The turning half of a slewing drive carries a solar panel frame and is driven by an hourglass worm. Take the ball circle as height zero: 44 balls of 22 mm on 348 mm, round an inner ring of 347 mm, whose top is 19.5 mm up. The frame sits 58 mm up, on a face from 342.5 to 425 mm, with 18 M16 bolts on 390 mm. The worm's axis is at height zero, 237.6 mm from the centre. Its one thread suits 85 right-handed teeth of module 5, 25 degrees pressure angle, 4.5 degrees helix and shift -0.5, with crest and root on arcs of 205.7 and 216.3 mm radius about the ring's axis. The housing floor is 23 mm down. One seal rubs on the 425 mm outside, 54 mm up; another sits in the bore, 20.5 to 23.5 mm up. The teeth hold 229 kN together, the hardest pressed 50 kN; the race is greased yearly.

Making flange, race and wheel in one piece avoids a joint that would have to carry the whole storm torque. It starts as a rolled ring of 42CrMo4 and is turned, hobbed, drilled, then hardened at teeth and race only, so the M16 threads stay soft.

Tip and root radii of 215 and 204.4 mm leave 1.25 mm of clearance to the thread. The teeth are 34 mm wide and 12.3 mm thick at the root. A 3 mm hard case on each side leaves about 6 mm of tough core, and 50 kN bends the root with some 340 MPa nominal. Between root and race there are 19 mm of steel.

The hob can't stop dead under the flange, so it runs out in a cove of 49 mm radius. The cove comes within about 3 mm of the M16 holes. A grease nipple sits in a 13 mm deep well in the face, with drilled ways to the race. The frame covers the whole face, so under a plain frame no grease gun would reach the nipple for the yearly greasing. The frame's designer is therefore asked for a 19 mm hole, as wide as the well, on the 390 mm circle midway between two bolts, 34 mm from either. It lets a grease gun's 15 mm coupler through. The 18 bolts would let the frame go on in any of 18 places, so it must be fitted with this hole over the nipple.

The part in build123d (millimetres):

```python
"""Gear ring. Output flange, outer raceway and worm wheel in one. z = 0 is 52 mm below the ball circle."""

from math import acos, cos, degrees, hypot, pi, radians, sin, tan
from build123d import *

HEIGHT = 110
MESH_Z = 52
OUTPUT_THREAD = FIXED_THREAD = (16, 2, 30, 36)
RACE_NIPPLE_THREAD = (8, 1, 8, 11)
GREASE_D = 4
MODULE, TEETH, HELIX, PRESSURE, SHIFT = 5, 85, 4.5, 25, -0.5  # the shift leaves room for a thick waist
TEETH_Z = (32, 66)
PITCH_R = MODULE * TEETH / 2 / cos(radians(HELIX))
BASE_R = PITCH_R / hypot(1, tan(radians(PRESSURE)) / cos(radians(HELIX)))
TIP_R, ROOT_R = 215, PITCH_R + (SHIFT - 1.25) * MODULE
TWIST = degrees(tan(radians(HELIX)) / PITCH_R)  # of the teeth, for each mm of height
RACE_D = 348
BALL_D = 22
GROOVE_R, RACE_PLAY = 11.5, 0.02
ARCH = (GROOVE_R - BALL_D / 2 - RACE_PLAY) * sin(radians(45))  # each arc's centre lies so far off the ball's, both ways
RING_BORE, FLANGE_D, OUTPUT_CIRCLE, OUTPUT_HOLES = 342.5, 425, 390, 18
WELL_ANGLE, WELL_D, WELL_DEPTH = -140, 19, 13  # midway between two bolts; the frame needs a hole as wide over it, for the grease gun
HOB_R = 49  # the hob runs out in a cove under the flange
RACE_BORE, LIP_GROOVE_D, LIP_GROOVE_Z = RACE_D + 1, 355, (72.5, 75.5)
MIN_Z = (Align.CENTER, Align.CENTER, Align.MIN)
MAX_Z = (Align.CENTER, Align.CENTER, Align.MAX)


def polar(r, angle):
    return r * cos(radians(angle)), r * sin(radians(angle))


def radial(r, angle, way=1):
    """A plane at the height of the balls, its normal pointing out (way 1) or in (-1)."""
    return Plane((*polar(r, angle), MESH_Z), x_dir=(0, 0, 1), z_dir=(*polar(way, angle), 0))


def tapped(d, pitch, depth, drilled):
    """A tapped hole at each of the current locations."""
    Cylinder(d / 2, depth, align=MAX_Z, mode=Mode.SUBTRACT)
    Cylinder((d - pitch) / 2, drilled, align=MAX_Z, mode=Mode.SUBTRACT)


def ring_of(*section):
    with BuildPart() as ring:
        with BuildSketch(Plane.XZ):
            Polygon(*section, align=None)
        revolve(axis=Axis.Z)
    return ring.part


OUTPUT_PLACES = [polar(OUTPUT_CIRCLE / 2, -90 + k * 360 / OUTPUT_HOLES) for k in range(OUTPUT_HOLES)]
WELL = Pos(*polar(OUTPUT_CIRCLE / 2, WELL_ANGLE), HEIGHT - WELL_DEPTH)
GREASE_WAYS = [(WELL, HEIGHT - WELL_DEPTH - MESH_Z + 2),  # down from the nipple, and out from the race to meet it
               (radial(RACE_D / 2, WELL_ANGLE, -1).location, (OUTPUT_CIRCLE - RACE_D) / 2 + 2)]
COVE_CENTRE = ROOT_R - 0.1 + HOB_R
COVE_END = degrees(acos((COVE_CENTRE - FLANGE_D / 2) / HOB_R))
COVE = [(COVE_CENTRE - r, TEETH_Z[1] + z) for r, z in (polar(HOB_R, k * COVE_END / 12) for k in range(13))]
RIM_SIDE = [(TIP_R - 1.5, TEETH_Z[0]), (TIP_R, TEETH_Z[0] + 1.5), (TIP_R, TEETH_Z[1] - 1), (TIP_R - 1, TEETH_Z[1])]
FLANGE_SIDE = [(FLANGE_D / 2, HEIGHT - 2), (FLANGE_D / 2 - 1, HEIGHT)]
GEAR_RING_INSIDE = [(RING_BORE / 2 + 1, HEIGHT), (RING_BORE / 2, HEIGHT - 1), (RING_BORE / 2, LIP_GROOVE_Z[1]), (RACE_BORE / 2, LIP_GROOVE_Z[1]),
                    (RACE_BORE / 2, TEETH_Z[0] + 1), (RACE_BORE / 2 + 1, TEETH_Z[0])]
LIP_GROOVE = [(RING_BORE / 2 - 1, LIP_GROOVE_Z[0]), *((LIP_GROOVE_D / 2, z) for z in LIP_GROOVE_Z), (RING_BORE / 2 - 1, LIP_GROOVE_Z[1])]


def raceway(side, radius=GROOVE_R):
    """Gothic arch section: side 1 cuts the gear ring, -1 the inner ring."""
    with BuildSketch(Plane.XZ) as arch:
        with Locations((RACE_D / 2 - side * ARCH, MESH_Z + ARCH)):
            Circle(radius)
        with Locations((RACE_D / 2 - side * ARCH, MESH_Z - ARCH)):
            Circle(radius, mode=Mode.INTERSECT)
    return arch.sketch


def tooth_half(r):
    """Half the angle that an involute tooth takes at radius r."""
    involute = lambda r: tan(acos(BASE_R / r)) - acos(BASE_R / r)
    return degrees((pi / 2 + 2 * SHIFT * tan(radians(PRESSURE))) / TEETH + involute(PITCH_R) - involute(r))


def tooth_gap():
    """The gap between two helical teeth, lying on +X"""
    flank = [polar(r, 180 / TEETH - tooth_half(r)) for r in (TIP_R + 0.5, (TIP_R + ROOT_R) / 2, ROOT_R)]
    other = [(x, -y) for x, y in flank[::-1]]
    with BuildSketch() as gap:
        with BuildLine():
            ThreePointArc(*flank)
            Line(flank[-1], other[0])
            ThreePointArc(*other)
            Line(other[-1], flank[0])
        make_face()
        fillet(gap.vertices().group_by(Axis.X)[0], 0.3 * MODULE)
    low, high = TEETH_Z[0] - 1, TEETH_Z[1] + 0.5
    start = Pos(0, 0, low) * Rot(0, 0, (low - MESH_Z) * TWIST) * gap.face()
    return Solid.extrude_linear_with_rotation(start, (0, 0, low), (0, 0, high - low), (high - low) * TWIST)


with BuildPart() as ring:
    with BuildSketch(Plane.XZ):
        with BuildLine():
            Polyline(COVE[-1], *FLANGE_SIDE, *GEAR_RING_INSIDE, *RIM_SIDE, COVE[0])
            ThreePointArc(COVE[0], COVE[1], COVE[-1])
        make_face()
    revolve(axis=Axis.Z)
    add(ring_of(*LIP_GROOVE), mode=Mode.SUBTRACT)
    revolve(raceway(1).faces(), Axis.Z, mode=Mode.SUBTRACT)
    with Locations((0, 0, HEIGHT)), Locations(*OUTPUT_PLACES):
        tapped(*OUTPUT_THREAD)
        CounterSinkHole(OUTPUT_THREAD[0] / 2, OUTPUT_THREAD[0] / 2 + 0.5, 1, 90)
    with Locations(WELL):
        Cylinder(WELL_D / 2, WELL_DEPTH, align=MIN_Z, mode=Mode.SUBTRACT)
        tapped(*RACE_NIPPLE_THREAD)
    for place, depth in GREASE_WAYS:
        with Locations(place):
            Cylinder(GREASE_D / 2, depth, align=MAX_Z, mode=Mode.SUBTRACT)
    with PolarLocations(0, TEETH, -90 + 180 / TEETH):  # one tooth points at the worm
        add(tooth_gap(), mode=Mode.SUBTRACT)

result = ring.part
```
